A weather vane's mast is clamped between two brackets on the roof. This one stands behind and has a single foot.

Take the clamp's centre as datum, 79 mm above the roof, with y to the rear. The mast foot's disc presses on you at y = 12, on a ring from 26 mm to about 39 mm across. An M8 x 45 bolt passes along y. Under its head lie a spring washer, 2 mm thick, and a flat washer, 21 mm across and 4 mm thick. Its tip must enter 12 mm into a thread that starts at y = -3. It pulls with 12.5 kN.

The foot's screw stands at x = 0, y = 100: a number 12 round-head wood screw, 5.5 mm in the shank, on a 12 mm sealing washer. Wind can load the foot with 290 N up or down. Rain and frost all year. We need 400 a year.

The bolt settles the main length. Of its 45 mm, 12 go into the thread and 6 into washers, so the washer's seat must lie 27 mm behind y = -3, at y = 24. A tapered boss carries the seat out from the ball, and a 22 mm spot face gives the 21 mm washer a flat bed. The hole is 9 mm, so the washer presses on 283 mm² with 12,500 / 283 = 44 MPa, about half the yield of as-cast A356.

That alloy, sand cast and enamelled, suits a bent leg at this volume. The leg is 18 mm thick and sees about 290 N x 77 mm / 573 mm³ = 39 MPa at its root. Its hip slopes down from the ball so that it passes under the washer.

The clamp face is milled at y = 12. The foot is a knob milled to a 22 mm sole, with a 6 mm hole and a flat 14 mm seat, 12 mm up.

CAD program (FreeCAD, mm):

```python
"""Rear bracket."""

import math

import FreeCAD as App
import Part
from FreeCAD import Vector

STOCK = 2  # on faces that are milled
CLUTCH_Z = 79
BALL_R = 23
FOOT_CIRCLE_R = 100
FOOT_R, FOOT_Z = 11.5, 3  # the knob is milled underneath to a sole 22 across, which bears on the roof
ROOF_HOLE_D, ROOF_SEAT_D, ROOF_SEAT_Z = 6, 14, 12  # for number 12 round-head wood screws on sealing washers
FOOT_DROP = CLUTCH_Z - FOOT_Z
# reach and height from the ball's centre; the hip lies low, under the bolt's washer
REAR_LEG = [(4, -10), (33, -26), (54, -46), (73, -54), (FOOT_CIRCLE_R, -FOOT_DROP)]
LEG_D, LEG_BENDS, LEG_BLEND = 18, (24, 12, 45), 5  # radii of hip, knee and shin, and of the blend into the ball
REAR_FACE_Y = 12
BOLT_HOLE_D = 9
BOLT_SEAT_D, BOLT_SEAT_Y = 22, 24
FLAT_WASHER_D = 21


def roof_hole():
    """Up from a sole: the screw's hole and the flat seat of its head."""
    hole = Part.makeCylinder(ROOF_HOLE_D / 2, 2 * ROOF_SEAT_Z, Vector(0, 0, -ROOF_SEAT_Z))
    seat = Part.makeCylinder(ROOF_SEAT_D / 2, LEG_D, Vector(0, 0, ROOF_SEAT_Z))
    return hole.fuse(seat)


def leg_path(points):
    """The leg's centre line, with its bends rounded."""
    edges = []
    last = points[0]
    for before, corner, after, radius in zip(points, points[1:], points[2:], LEG_BENDS):
        back = (before - corner).normalize()
        onward = (after - corner).normalize()
        half = back.getAngle(onward) / 2
        length = radius / math.tan(half)
        start, end = corner + back * length, corner + onward * length
        middle = corner + (back + onward).normalize() * (radius / math.sin(half) - radius)
        edges.append(Part.LineSegment(last, start).toShape())
        edges.append(Part.Arc(start, middle, end).toShape())
        last = end
    edges.append(Part.LineSegment(last, points[-1]).toShape())
    return Part.Wire(edges)


def bracket(points):
    """The ball with its leg, lying in the parting plane."""
    points = [Vector(0, y, z) for y, z in points]
    profile = Part.Wire([Part.makeCircle(LEG_D / 2)])
    profile.Placement = App.Placement(points[0], App.Rotation(Vector(0, 0, 1), points[1] - points[0]))
    leg = leg_path(points).makePipeShell([profile], True, False, 1)

    # poles to the sides, seam away from the leg
    foot = Part.makeSphere(FOOT_R)
    foot.Placement = App.Placement(points[-1], App.Rotation(Vector(1, 1, 1), 120))

    body = Part.makeSphere(BALL_R, Vector(0, 0, 0), Vector(1, 0, 0)).fuse(leg)
    blend = [
        e
        for e in body.Edges
        if not e.Degenerated  # the ball's poles have no curve
        and isinstance(e.Curve, Part.BSplineCurve)
        and abs(e.valueAt((e.FirstParameter + e.LastParameter) / 2).Length - BALL_R) < 0.01
    ]
    return body.makeFillet(LEG_BLEND, blend).fuse(foot)


boss_r, root_y = FLAT_WASHER_D / 2, REAR_FACE_Y + STOCK
along_y = Vector(0, 1, 0)

# boss for the washer
boss = Part.makeCone(
    boss_r + (BOLT_SEAT_Y - root_y) / 2, boss_r, BOLT_SEAT_Y - root_y, Vector(0, root_y, 0), along_y
)

# all that lies behind the clamp face and above the sole
room = Part.makeBox(
    4 * BALL_R, 2 * FOOT_CIRCLE_R, 2 * CLUTCH_Z, Vector(-2 * BALL_R, REAR_FACE_Y, -CLUTCH_Z)
)

bolt_hole = Part.makeCylinder(BOLT_HOLE_D / 2, 2 * BALL_R, Vector(0, BOLT_SEAT_Y - BALL_R, 0), along_y)
bolt_seat = Part.makeCylinder(BOLT_SEAT_D / 2, BALL_R, Vector(0, BOLT_SEAT_Y, 0), along_y)

rear = (
    bracket(REAR_LEG)
    .common(room)
    .fuse(boss)
    .cut(bolt_hole)
    .cut(bolt_seat)
    .cut(roof_hole().translated(Vector(0, FOOT_CIRCLE_R, -CLUTCH_Z)))
)

result = rear
Part.show(result)
```
